Please design the striker that hits a robot's end-stop post; 200 a year. It hangs under a lug on the turning body, in a slot 28.1 mm wide and 8 mm deep that runs radially and is open at the outer end. Its closed inner end is 141 mm from the turning axis and has corners of 6.5 mm radius. Heights count down from the slot's floor.

Two 13.5 mm holes come through the lug into that floor, 159 and 185 mm from the turning axis, with 28 mm of iron between the floor and the seats on top. The lug's outer end is slanted, 197 to 215 mm from the axis.

The post stands 170 mm from the axis. Its top is at 14 mm, it is 25 mm thick down to 38 mm, and it widens below that. It strikes either side with 31 kN and is meant to bend. The striker should survive and be used again.

The post should bend and the striker shouldn't, so this is C45, stronger than the mild steel it meets. It is milled from flat bar and blackened.

The body is 28 mm wide to fill the slot, whose walls take the sideways blow. It is 35 mm high, so it reaches past the post's top by 21 mm and still ends above the level where the post widens. It is 48 mm long, from 148 to 196 mm radius, which covers the post and leaves 11 mm beyond each screw's centre.

The blow near the lower edge also tips the block: 31 kN × about 29 mm is 0.9 kN m. Held at half its width, that pulls roughly 32 kN on each of two M12 screws, or 380 MPa. Their threads are 25 mm deep from the top. The two long lower edges have 2 mm chamfers where they meet the post.

CAD program (CadQuery, mm):

```python
"""Stop block. x is the distance from the turning axis; z counts up, with the slot's floor at z = 308."""

import math
import cadquery as cq

PITCH = 1.75  # M12

STOP_BLOCK = ((148, 196), 28)
STOP_BLOCK_Z = (273, 308)
STOP_BLOCK_EDGE = 2
STOP_LUG_Z = (300, 338)

# ISO4762 M12x50
d = 12
length = 50
spots = [(159, 0), (185, 0)]
grip = STOP_LUG_Z[1] - 2 - STOP_BLOCK_Z[1]  # from where the heads bear to the tapped piece
thread = length - grip + math.ceil(1.6 * PITCH)

(x0, x1), width = STOP_BLOCK
z0, z1 = STOP_BLOCK_Z

result = (
    cq.Workplane("XY", origin=(0, 0, z0))
    .center((x0 + x1) / 2, 0)
    .rect(x1 - x0, width)
    .extrude(z1 - z0)
    .faces("<Z")
    .edges("|X")
    .chamfer(STOP_BLOCK_EDGE)
    .faces(">Z")
    .workplane(origin=(0, 0, z1))
    .pushPoints(spots)
    .hole(d, thread)
)
```
